Two flat legs carry the moving contacts of each pole and let them swing by 16°. Please design the leg, one shape for both sides; we need 24,000 a year.

From the pivot's axis, with the contacts closed, the link pin lies 13 in front and 75 above, and the finger pin 11 behind and 106 above. All three pins are 8 mm. The legs lie against the sides of a moulded contact body, which both upper pins cross, and at the pivot against a fixed block. From there to the chamber's wall are 10 mm, in which the pins' heads and clips, 5 mm at most, must also fit. Behind the pivot, fixed walls begin at 13 mm. In front of it another begins at 25 mm and reaches 33 mm above the pivot's axis; the legs swing forward over it as they open.

The legs stand beside conductors that carry 630 A at 50 Hz. In an 80 kA fault the link pushes rearward with an estimated 17 kN and the fingers push forward on their pin. Life is 10,000 operations.

Ordinary steel beside 630 A of alternating current would heat up and be pulled about in a fault, so the leg is non-magnetic stainless steel. It is blanked from 3 mm strip, which suits 24,000 a year, and its three holes are reamed in one jig so that the contacts stay square. Being flat, it serves both sides.

The outline runs round three eyes. Those at pivot and finger pin have a radius of 10, which leaves 3 mm to the walls behind the pivot; the link's has 9.5. Between pivot and link the front edge is hollowed, so that the open leg clears the wall in front by 6 mm.

A fault leaves 17 x (106 − 75)/106 = 5 kN on the pivot, 2.5 kN a leg. In the pivot's hole that is 2,500/(8 x 3) = 104 MPa. The link pin loads its hole most, with up to 17/2 = 8.5 kN a leg: 8,500/(8 x 3) = 354 MPa. Bending is worse still: 40 mm above the pivot, where the leg is 23 wide, it reaches 2,500 x 40 x 6/(3 x 23²) = 378 MPa. Soft 304 would yield there, so the strip must be cold-rolled hard, which makes it slightly magnetic, and this section needs a fault test.

The part in OpenSCAD (millimetres):

```openscad
// Carrier leg.

$fn = 180;

CARRIER_AXIS = [155, 72];
LINK_PIN = [142, 147];
FINGER_PIN = [166, 178];
LEG_T = 3;
PIN_D = 8;
EYE_R = 9;
eps = 0.01;

link = LINK_PIN - CARRIER_AXIS;
finger = FINGER_PIN - CARRIER_AXIS;

function polar(radius, angle, centre = [0, 0]) = centre + radius * [cos(angle), sin(angle)];

function heading(a, b) = atan2(b[1] - a[1], b[0] - a[0]);

// An angle brought into 0 to 360.
function turn(angle) = angle - 360 * floor(angle / 360);

// An outline that runs anticlockwise round discs [centre, radius]: a negative radius is a hollow.
module belt(discs) {
    n = len(discs);
    normals = [
        for (i = [0 : n - 1])
            let (a = discs[i], b = discs[(i + 1) % n])
                heading(a[0], b[0]) - 90 + asin((a[1] - b[1]) / norm(b[0] - a[0]))
    ];
    polygon([
        for (i = [0 : n - 1])
            let (
                disc = discs[(i + 1) % n],
                into = normals[i],
                out = normals[(i + 1) % n],
                wrap = disc[1] > 0 ? turn(out - into) : -turn(into - out),
                steps = max(1, ceil(abs(wrap) / 360 * $fn))
            )
                for (k = [0 : steps])
                    polar(disc[1], into + wrap * k / steps, disc[0])
    ]);
}

module circles(diameter, centres) {
    for (centre = centres)
        translate(centre)
            circle(d = diameter);
}

difference() {
    linear_extrude(LEG_T)
        belt([[[0, 0], 10], [finger, 10], [link, EYE_R + 0.5], [[-44, 33], -36]]);
    translate([0, 0, -eps])
        linear_extrude(LEG_T + 2 * eps)
            circles(PIN_D, [[0, 0], link, finger]);
}
```
